- Holds the glass angle circle of a surveying instrument on its fixed steel sleeve.
- Datum: a shoulder on the sleeve, flat out to 31 mm across; heights upward. Above it the sleeve is 29.96 mm across, up to 7 mm.
- A spindle turns inside the sleeve with 2 µm of play, so nothing may squeeze the sleeve.
- The circle is 80 mm across and 2 mm thick, with a 48 mm bore. Its underside must lie at 6 mm.
- Two opposed read heads pass round the circle's rim. They reach in to a radius of 33.5 mm, above and below the glass.
- The spindle's flange, 55 mm across, turns at 10 mm. A nut 42 mm across ends 0.2 mm below the datum.
- It carries only the glass, but mustn't shift in transport. -20 to +40 °C, enclosed.
- 800 a year.

The sleeve rules out a press fit, which would close its bore on the spindle. So the hub slides on with a 30 mm bore, and one M2 set screw, 2 mm above the shoulder, holds it. The screw may push it 0.02 mm off centre; the mean of two opposed heads cancels that. It also squeezes the sleeve: at the usual 0.2 N m it presses with 500 N and closes the bore by 2 to 3 µm, more than the spindle's play. So it is tightened to 0.05 N m only, and secured with thread lock. Its 125 N then close the bore by less than 1 µm, and friction of 0.15 on both sides holds hub and glass with 37 N, 50 times their weight.

In stainless steel, the hub wouldn't keep to this. Cooled from 20 to -20 °C, its bore shrinks 7 µm more than the sleeve, about as much as hub, screw and sleeve give under 125 N. That would roughly double the force and close the sleeve's bore by 1 to 1.5 µm; at +40 °C about half the force would be gone. So the hub is made of the sleeve's own steel, 16MnCr5, left soft.

The glass rests on a flange 56 mm across and is centred by a 47.9 mm spigot. That leaves 0.05 mm all round for adhesive. Over 40 K, this steel and glass differ by about 3 µm at that radius, which the bond takes up. The spigot ends 0.2 mm below the top of the glass.

The flange stays 5.5 mm inside the read heads. The collar below it is 40 mm across, enough for 5 mm of thread.

It is turned from bar: bore and collar first, then the glass seat in soft jaws bored to suit. The sleeve's shoulder has to set the height and keep the glass square, as the bore's 0.04 mm of play over 6 mm lets the hub tilt by up to 0.4 degrees. That would cost up to 2.3 seconds of arc, twice a turn, which opposed heads don't cancel.

A 0.4 mm chamfer at the foot of the bore would leave a ring only 0.1 mm wide on the shoulder, and a slightly larger one would lose it. So that chamfer is 0.2 mm, which makes the ring 0.3 mm wide. The sleeve's designer is asked to keep the corner above the shoulder to a radius of 0.1 mm, so that the chamfer clears it. The hub is pressed down on the shoulder while the screw is tightened.

The part in build123d (millimetres):

```python
"""Azimuth hub, of 16MnCr5 like its sleeve, left soft. Heights count from the instrument's underside; the sleeve's shoulder, the brief's datum, lies at 95."""

from build123d import *

HEAD_PLATE_Z = 108
AZ_WHEEL_Z = 86
CLUTCH_TOP = 9
CIRCLE_BORE = 48
CIRCLE_T = 2
CIRCLE_GAP = 5
HUB_D = 56
HUB_SEAT = 30
LOW = (Align.CENTER, Align.CENTER, Align.MAX)
CUT = Mode.SUBTRACT


def facing(point, way):
    """A place whose z points along way: out of the work, for a hole or a screw."""
    return Location(Plane(point, z_dir=way))


def half_section(*corners):
    """The sketch of a round piece from corners (diameter, height), each with its chamfer if it has one."""
    points = []
    for before, (d, z, *edge), after in zip(corners[-1:] + corners[:-1], corners, corners[1:] + corners[:1]):
        here = Vector(d / 2, z)
        points += [here + (Vector(n[0] / 2, n[1]) - here).normalized() * edge[0] for n in (before, after)] if edge else [here]
    with BuildSketch(Plane.XZ) as sketch:
        with BuildLine():
            Polyline(*points, close=True)
        make_face()
    return sketch.sketch


HUB_LOCK = facing((0, 20, AZ_WHEEL_Z + CLUTCH_TOP + 2), (0, 1, 0))      # a set screw holds the hub: a press fit would close the sleeve's bore


def azimuth_hub_blank():
    """The chamfer at the bore's foot is small, so that a ring 0.3 wide stands on the sleeve's shoulder and keeps the glass square."""
    low, seat = AZ_WHEEL_Z + CLUTCH_TOP, HEAD_PLATE_Z - CIRCLE_GAP - CIRCLE_T
    with BuildPart() as hub:
        revolve(half_section((HUB_SEAT, low, 0.2), (40, low, 0.3), (40, seat - 2.5), (HUB_D, seat - 2.5, 0.3), (HUB_D, seat, 0.2), (CIRCLE_BORE - 0.1, seat), (CIRCLE_BORE - 0.1, seat + 1.8, 0.3),
                             (44, seat + 1.8), (44, seat + 0.5), (HUB_SEAT, seat + 0.5, 0.3)))
    return hub.part


with BuildPart() as hub:
    add(azimuth_hub_blank())
    with Locations(HUB_LOCK):
        Cylinder(1, 7, align=LOW, mode=CUT)

result = hub.part
```
